Two rails, one above the other, keep a child from rolling off the rear of an upper bunk. This is one of them, and both are the same piece.

- It fits between two posts 1,900 apart.
- Measured from the guard's mid-height, each post has a 7.5 mm through hole 16 above and a 10 mm dowel hole 16 below. Dowels are 40 long, 14 of that in the post. The screws are 7 x 80 and pass through 40 mm of post.
- The guards' mid-heights are 1,095 and 1,229 above the floor. The side rail below ends at 999. Every gap must be 60 to 75.
- At mid-length an upright backs the guard from outside. Its 4 mm screw enters at mid-height, 14 deep.
- Someone may push outward with 500 N at mid-length.
- Indoors, within children's reach; 4,000 a year.

The gaps set the height of the board. At 65 mm it leaves 63.5 above the side rail and 69 between the guards, both inside 60 to 75.

I use planed pine 21 thick, cut to 1,900. Alone it could not take the push: 500 x 1,900 / 4 = 238 N·m on 65 x 21²/6 = 4,778 mm³ is 50 MPa, about twice what graded pine bears. It therefore depends on the upright, and has a 2.6 mm pilot, 15 deep, at its centre for that screw. How the two share the load is to be tested.

Each end has a 10 mm dowel hole, 26 deep, which locates the guard and stops it turning. A 5 mm pilot, 42 deep, takes the 40 mm of screw that comes through the post. The dowel hole leaves 5.5 mm of wood on either side.

The holes are drilled in a jig. The long edges are rounded to 2 mm, and the guard is lacquered.

CAD program (CadQuery, mm):

```python
"""Long guard."""

import cadquery as cq

SPAN_X = 1900
BOARD = 21
EASE = 2
GUARD_H = 65
BORE_PITCH = 32                         # from a dowel to its screw
PILOT_7 = 5
PILOT_7_DEPTH = 42
PILOT_4 = 2.6
PILOT_DEPTH = 15
RAIL_DOWEL, RAIL_DOWEL_L, IN_POST = 10, 40, 14
HALF = BORE_PITCH / 2
IN_RAIL = RAIL_DOWEL_L - IN_POST


def planed(x, y, z):
    """A pine board with its four long edges eased."""
    return cq.Workplane("XY").box(x, y, z).edges("|X").fillet(EASE)


def bore_rail_end(rail, end, screw_z, dowel_z):
    """A screw's pilot and the dowel holes in the end of a rail"""
    return (
        rail
        .faces(end).workplane(centerOption="CenterOfBoundBox")
        .pushPoints([(0, screw_z)]).hole(PILOT_7, PILOT_7_DEPTH)
        .faces(end).workplane(centerOption="CenterOfBoundBox")
        .pushPoints([(0, z) for z in dowel_z]).hole(RAIL_DOWEL, IN_RAIL)
    )


guard = planed(SPAN_X, BOARD, GUARD_H)
for end in ("<X", ">X"):
    guard = bore_rail_end(guard, end, HALF, [-HALF])
guard = (
    guard.faces(">Y").workplane(centerOption="CenterOfBoundBox")
    .hole(PILOT_4, PILOT_DEPTH)
)

result = guard
```
